- Job: the cabinet's front face round an oven mouth, and the mounting face for a control column on its left.
- Datum: bench under the cabinet's front left corner; x right, z up. The face lies between side walls with inner faces at x = 1 and 679.
- Rails with 15 mm deep ledges lie at z = 70 and 605; they support this part.
- The hot mouth, 462 × 468 mm with 25 mm corners, is centred at x = 398, z = 358. It grows up to 2 mm and carries a seal whose fin spreads 8.5 mm behind this face.
- A separate sill, 426 mm wide, fills the bottom below the mouth.
- An M8 latch shank passes at x = 143, z = 388. A post behind takes its 250 N pull.
- Column studs M4: x = 24 and 60 at z = 102; x = 32 and 46 at z = 583.
- Column earth stud M4: x = 42, z = 86. It enters with its 8 mm washer and its nut already on.
- Cable grommets for 22 mm holes: x = 36, z = 300 and 537.
- Blanking plugs for upright oval holes, 9 × 14 mm: x = 671, z = 132 and 582.
- Partition screws ST3.5: x = 62, z = 215, 395 and 465. Power supply screws ST3.5: x = 32, z = 364 and 436.
- Yearly need: 1,000.

Column, latch, partition and door seal must agree in position, so I put all their openings in one laser-cut sheet. It is 1 mm DC01, coated after welding. The post and rails carry the latch's pull, so the sheet can stay thin.

Top and bottom edges fold back 12 mm and lie flat on the rails' ledges, where they can be spot-welded.

The mouth opening is 5 mm larger all round than the hot edge. That leaves room for 2 mm of growth, and the seal's 8.5 mm fin still reaches behind the sheet. Below the mouth the frame is open over 426.2 mm, which gives the sill 0.1 mm a side.

Stud holes are 5 mm for M4, so four studs can enter together, and the latch shank has a 9 mm hole. The earth stud has a 12 mm hole, which lets its washer and nut through. The partition's screws pass through 4 mm holes, while the power supply's screws cut their own thread in 2.7 mm pilots. Two oval holes near the right edge take blanking plugs. The plugs snap into the sheet, so I put no screw holes above and below them: 13 mm from a plug's centre, such holes would stay open in the front face.

The part in build123d (millimetres):

```python
"""Front frame."""

from itertools import pairwise
from build123d import *

UP = Rot(0, 0, 0)
FRONT, REAR = Rot(90, 0, 0), Rot(-90, 0, 0)
LEFT, RIGHT = Rot(0, -90, 0) * Rot(0, 0, -90), Rot(0, 90, 0)
T = 1
PILOT, CLEAR = 2.7, 4  # ST3.5 screws
M8_CLEAR = 9
WIDTH = 680
DEPTH = 470
BOTTOM = 28
TOP = 645
SEAM_LOW = 70
SEAM_HIGH = 605
SILL_W = 426
FRAME_LIP = 12
PARTITION_X = 74
MID_X, MID_Z = 398, 358
MOUTH_W = 462
MOUTH_H = 468
MOUTH_R = 25
GASKET_GAP = 5
FAN_Z = 430
PROBE_Z = 537
HINGE_Z = (132, 582)
PLUG_X, PLUG_W, PLUG_H = 671, 9, 14
LATCH_X = 143
KEEPER_Z = 388
COLUMN_LIP = 40
CAP_LIP = 70
SUPPLY_X = 32
SUPPLY_Z = 400
SUPPLY_PITCH = 72
BOND = (410, 130)
TRUNK_Z = 300
WIRE_X = 36
BUSH_D = 22
EARTH_Y = (330, 385, 110)
EARTH_Z = 115
LINER_BOND = (365, 130)


def grid(xs, ys, zs, way):
    return [Pos(x, y, z) * way for x in xs for y in ys for z in zs]


def about(middle, pitch, count=2):
    return [middle + pitch * (k - (count - 1) / 2) for k in range(count)]


def bay(y, z, out=0):
    return Pos(PARTITION_X - out, y, z) * LEFT


SUPPLY = Pos(SUPPLY_X, 0, SUPPLY_Z) * FRONT
BUSHES = grid([WIRE_X], [0], (TRUNK_Z, PROBE_Z), FRONT)
STUDS = grid([WIRE_X], EARTH_Y, [BOTTOM], UP) + [bay(*BOND, -T), Pos(WIRE_X, DEPTH + T, EARTH_Z) * FRONT,
                                                 Pos(WIRE_X + 6, -T, SEAM_LOW + 16) * REAR, Pos(-T, 70, 150) * RIGHT, bay(*LINER_BOND, T)]
PARTITION_SCREWS = [p for y, way in ((0, FRONT), (DEPTH + T, REAR)) for p in grid([PARTITION_X - 12], [y], (215, *about(FAN_Z, 70)), way)]
COLUMN_STUDS = grid((24, 60), [-T], [SEAM_LOW + COLUMN_LIP - 8], REAR) + grid((32, 46), [-T], [TOP - CAP_LIP + 8], REAR)
SUPPLY_SCREWS = [SUPPLY * Pos(0, v, 2) for v in about(0, SUPPLY_PITCH)]
KEEPER = Pos(LATCH_X, 0, KEEPER_Z)
CUT = Mode.SUBTRACT


def front(y):
    return Plane.XZ.offset(-y)


def side(x):
    return Plane.YZ.offset(x)


def holes(places, d, depth=8):
    with Locations(places):
        Hole(d / 2, depth)


def fold(plane, points, t, length, radius=None):
    """Sheet folded square along the points, its metal on their left; the inside radius is one thickness unless given."""
    radius, line = radius or t, [Vector(p) for p in points]
    normals = [Vector(), *((b - a).normalized().rotate(Axis.Z, 90) for a, b in pairwise(line)), Vector()]
    back = [p + (a + b) * t for p, (a, b) in zip(line, pairwise(normals))]
    with BuildSketch(plane) as section:
        Polygon(*line, *back[::-1], align=None)
        for k in range(1, len(line) - 1):
            outside, inside = (line[k], back[k]) if normals[k].cross(normals[k + 1]).Z > 0 else (back[k], line[k])
            fillet(section.vertices().sort_by_distance(inside)[0], radius)
            fillet(section.vertices().sort_by_distance(outside)[0], radius + t)
    extrude(section.sketch, amount=length, dir=plane.z_dir)


def mouth(offset):
    with Locations((MID_X, MID_Z)):
        RectangleRounded(MOUTH_W + 2 * offset, MOUTH_H + 2 * offset, MOUTH_R + offset)


with BuildPart() as frame:
    fold(side(T), [(FRAME_LIP, SEAM_HIGH), (0, SEAM_HIGH), (0, SEAM_LOW), (FRAME_LIP, SEAM_LOW)], T, WIDTH - 2 * T)
    with BuildSketch(front(FRAME_LIP)):
        mouth(GASKET_GAP)
        with Locations((MID_X, SEAM_LOW)):
            Rectangle(SILL_W + 0.2, MOUTH_H)
        with Locations([(PLUG_X, z) for z in HINGE_Z]):
            SlotOverall(PLUG_H, PLUG_W, rotation=90)
    extrude(amount=FRAME_LIP, mode=CUT)
    holes(BUSHES, BUSH_D)
    holes([STUDS[5]], 12)
    holes([KEEPER * FRONT], M8_CLEAR)
    holes(COLUMN_STUDS, 5)
    holes(PARTITION_SCREWS, CLEAR)
    holes(SUPPLY_SCREWS, PILOT)

result = frame.part
```
